When a cryopump is warmed up, the gas it has stored is drawn off through a small valve. This line joins the two. Coordinates are in mm from the valve's centre.

- Valve: its inlet points along +x, with a compression socket for 12 tube from x = 26 to 42.
- Pump: a port for 12 tube in its floor, on the vertical line x = 88, y = 108. The floor's underside is at z = 60, and the tube should enter by 10.
- Both ends need a straight, round length for the ferrule, at least 20 long.
- Inside: vacuum, or water vapour and argon at up to 1 bar. Outside: room air.
- Gas from the pump may arrive cold and wet.
- No support between the ends.
- 25 a year.

Two turns lead from one port to the other: about 80 degrees in the valve's plane, then 90 degrees up into the pump. One bent tube does that without a joint that could leak, where two elbows would add four.

I choose 304, 12 mm outside with a 1 mm wall. Wet gas doesn't corrode it, a ferrule grips it well, and the tube is stiff enough to hang between its ends.

Both bends have a 24 mm radius, twice the diameter, which a mandrel bender makes without flattening the tube. The first turn leaves 24 mm of straight tube at the valve, just above the 20 that the ferrule needs. At the pump 46 mm remain, and the middle keeps 65 mm for the bender's clamp. A larger radius would soon eat up the valve's end.

The developed length is about 207 mm. Passivation after bending restores the surface.

The model, in OpenSCAD:

```openscad
// Regeneration tube.

$fn = 96;

DEPTH = 940;
MID = DEPTH / 2;
CHAMBER_X = 476;
PUMP_AT = [172, -130];
AXIS = [CHAMBER_X, MID];
STACK = AXIS + PUMP_AT;
CRYO_ANGLE = -10;
CRYO_Z = 401;
REGEN_VALVE = [477, 222, 341];
REGEN_PORT = [-80, -24];

// the port in the plan, turned with the cryopump
PORT_AT = STACK + [
    REGEN_PORT[0] * cos(CRYO_ANGLE) - REGEN_PORT[1] * sin(CRYO_ANGLE),
    REGEN_PORT[0] * sin(CRYO_ANGLE) + REGEN_PORT[1] * cos(CRYO_ANGLE)
];
REGEN_WAY = [
    [26, 0, 0],
    [70, 0, 0],
    for (z = [REGEN_VALVE[2], CRYO_Z + 10]) [PORT_AT[0], PORT_AT[1], z] - REGEN_VALVE
];
REGEN_TUBE = [12, 1, 24];  // diameter, wall, bend radius

// A ring of points around a place on the centre line: [position, yaw, pitch].
function ring(place, r) =
    let (
        yaw = place[1],
        pitch = place[2],
        side = [-sin(yaw), cos(yaw), 0],
        up = [-sin(pitch) * cos(yaw), -sin(pitch) * sin(yaw), cos(pitch)]
    )
    [for (j = [0 : $fn - 1]) place[0] + r * (cos(360 * j / $fn) * side + sin(360 * j / $fn) * up)];

// A tube that starts along x, bends level towards the third point, then bends straight up.
module piped(points, d, wall, radius) {
    steps = $fn / 2;
    leg = points[2] - points[1];
    turn = atan2(leg[1], leg[0]);
    ahead = [cos(turn), sin(turn), 0];
    bend_1 = points[1] - [radius * tan(turn / 2), 0, 0];
    bend_2 = points[2] - radius * ahead;

    line = [
        [points[0], 0, 0],
        for (i = [0 : steps])
            let (a = turn * i / steps)
            [bend_1 + radius * [sin(a), 1 - cos(a), 0], a, 0],
        for (i = [0 : steps])
            let (a = 90 * i / steps)
            [bend_2 + radius * (sin(a) * ahead + [0, 0, 1 - cos(a)]), turn, a],
        [points[3], turn, 90]
    ];

    // out along the outer skin, back along the bore
    rings = [
        for (place = line) ring(place, d / 2),
        for (i = [len(line) - 1 : -1 : 0]) ring(line[i], d / 2 - wall)
    ];
    count = len(rings);

    polyhedron(
        points = [for (r = rings) for (p = r) p],
        faces = [
            for (i = [0 : count - 1]) for (j = [0 : $fn - 1])
                let (next = (i + 1) % count, k = (j + 1) % $fn)
                [i * $fn + j, next * $fn + j, next * $fn + k, i * $fn + k]
        ],
        convexity = 6
    );
}

piped(REGEN_WAY, REGEN_TUBE[0], REGEN_TUBE[1], REGEN_TUBE[2]);
```
